Design the open box of a robot vacuum's dust bin. In mm from the floor under the robot's centre: x forward, y left, z up.

The bay spans x -49.3 to -7.3, left end y 97.3, floor z 17.5. A gap in its front reaches x -3.5 for y -9 to 41, above z 25. Rear and left ribs push the bin onto two seals as it lands.

- Inlet: bellows at x -4, y -4 to 36, z 29 to 43, with a hanging flap inside.
- Outlet: blower lip, Ø31, at y -35, x -28.3, z 50.
- Filter 35 x 61 x 19: y -31 to -12, from z 20.3.
- Emptying door below, 20.6 x 31.4, centred x -25.5, y 45.5; ABS hinge bearings at x -38.4, y 29.5 and 61.5.
- Lid at z 84; hooks catch at z 72.5, front y 62 and rear y 10, where the bay is 2.9 mm wider, and lift with 5 N.

Hold 200 ml of dust, visibly. 300,000 yearly.

The owner should see the dust, and the hinge bearings are ABS, so the bin is clear ABS and they are welded on. It is injection moulded, open at the top, with slides only for inlet and outlet.

Outside it measures 40.6 x 131.5 mm at the rim, with walls of 1.9 mm and a floor of 1.8. In front of the filter about 36 x 106 x 63 mm remain, or 240 ml. The walls taper downward by 0.6 degrees, which suits the mould and also the ribs: the bin drops in loosely and meets its seals only at the end.

Round the inlet the front wall steps out into a collar as far as the bellows. The space inside takes the flap, so it hangs clear of the dust room. Two ribs hold the filter against the outlet end. The emptying port is 16.2 x 27 mm, which leaves a 2.2 mm land all round for the door's seal. Small ledges, 8 mm wide, take the lid's hooks.

The part in build123d (millimetres):

```python
"""Dust bin."""

from build123d import *

DRAFT = 0.6
THROAT = -4, 36, 29, 43  # y and z of the suction window
BIN_COLLAR_X = -4
COLLAR_ROOM = 2.4
BIN_FLOOR = 17.5
BIN = -48.6, -8, -35, 96.5
BIN_Z = 18.5, 84
BIN_LATCHES, BIN_LATCH_Z = ((BIN[1], 62, 1), (BIN[0], 10, -1)), 72.5  # on the front and the rear wall
DOOR = (-35.8, -15.2, 29.8, 61.2)
DOOR_HINGE = (-38.4, 16.2)
DOOR_BEARINGS_Y = (29.5, 61.5)
FILTER_Y = (-31, -12)
BLOWER = -28.3, 50


def rect(x0, x1, y0, y1, r=0):
    with BuildSketch() as sketch:
        with Locations(((x0 + x1) / 2, (y0 + y1) / 2)):
            RectangleRounded(abs(x1 - x0), abs(y1 - y0), r) if r else Rectangle(abs(x1 - x0), abs(y1 - y0))
    return sketch.sketch


def disc(d, *centres):
    with BuildSketch() as sketch:
        with Locations(*(centres or [(0, 0)])):
            Circle(d / 2)
    return sketch.sketch


def grown(sketch, by):
    return Sketch([Face(sketch.face().outer_wire().offset_2d(by, Kind.INTERSECTION))]) if by else sketch


def drawn(sketch, start, end, along="z", draft=DRAFT):
    """Extrudes with draft: true to size at start, and narrowing toward end."""
    plane, way = {"x": (Plane.YZ, 1), "y": (Plane.XZ, -1), "z": (Plane.XY, 1)}[along]
    solids = []
    for face in sketch.faces():
        solid = Solid.extrude(face, (0, 0, way * (end - start)))
        if draft:
            sides = [f for f in solid.faces() if abs(f.normal_at().Z) < 0.5]
            solid = solid.draft(sides, Plane((0, 0, 0), z_dir=(0, 0, way * (end - start))), draft)
        solids.append(plane.offset(way * start).location * solid)
    return Part(solids)


def pad(sketch, root, tip, along="z", draft=DRAFT):
    add(drawn(sketch, root, tip, along, draft))


def pocket(sketch, mouth, floor, along="z", draft=DRAFT):
    add(drawn(sketch, mouth, floor, along, draft), mode=Mode.SUBTRACT)


def cut(*solids):
    add(list(solids), mode=Mode.SUBTRACT)


def bin_openings():
    """Cuts for the inlet, through the collar's front, and for the outlet behind the filter."""
    return [drawn(rect(*THROAT, 2.5), BIN_COLLAR_X + 1, BIN[1] - 3, "x")], [drawn(disc(27, BLOWER), BIN[2] - 1, BIN[2] + 3, "y")]


cored = True

(x0, x1, y0, y1), (floor, rim) = BIN, BIN_Z
left, right, low, high = THROAT
plan = rect(*BIN, 4)
with BuildPart() as dust_bin:
    pad(plan, rim, BIN_FLOOR)
    pad(rect(x1 - 3, BIN_COLLAR_X + 0.4, left - COLLAR_ROOM - 1.9, right + COLLAR_ROOM + 1.9), rim, low - 3.5)  # collar
    for x, y, way in BIN_LATCHES:
        pad(rect(x - way, x + 0.8 * way, y - 4, y + 4), rim, BIN_LATCH_Z)  # the lid's latch hooks under it
    pocket(grown(plan, -1.9), rim, floor + 1.8)
    pocket(rect(x1 - 4, BIN_COLLAR_X - 1.5, left - COLLAR_ROOM, right + COLLAR_ROOM), rim, low - 1.6)
    pocket(grown(plan, -2.4), BIN_FLOOR, floor, draft=0)
    for x in (x0 + 3.2, x1 - 3.2):
        pad(rect(x - 2, x + 2, FILTER_Y[1] - 0.6, FILTER_Y[1] + 2.2), floor + 1, rim - 3.2)  # hold the filter
    for y in DOOR_BEARINGS_Y:
        pad(rect(DOOR_HINGE[0] - 1.3, DOOR_HINGE[0] + 1.3, y - 1.2, y + 1.2), floor, DOOR_HINGE[1] + 1.3, draft=0)  # locates and closes the door's bearing
    pocket(grown(rect(*DOOR, 3), -2.2), floor - 1, floor + 2, draft=0)
    if cored:
        cut(*sum(bin_openings(), []))

result = dust_bin.part
```
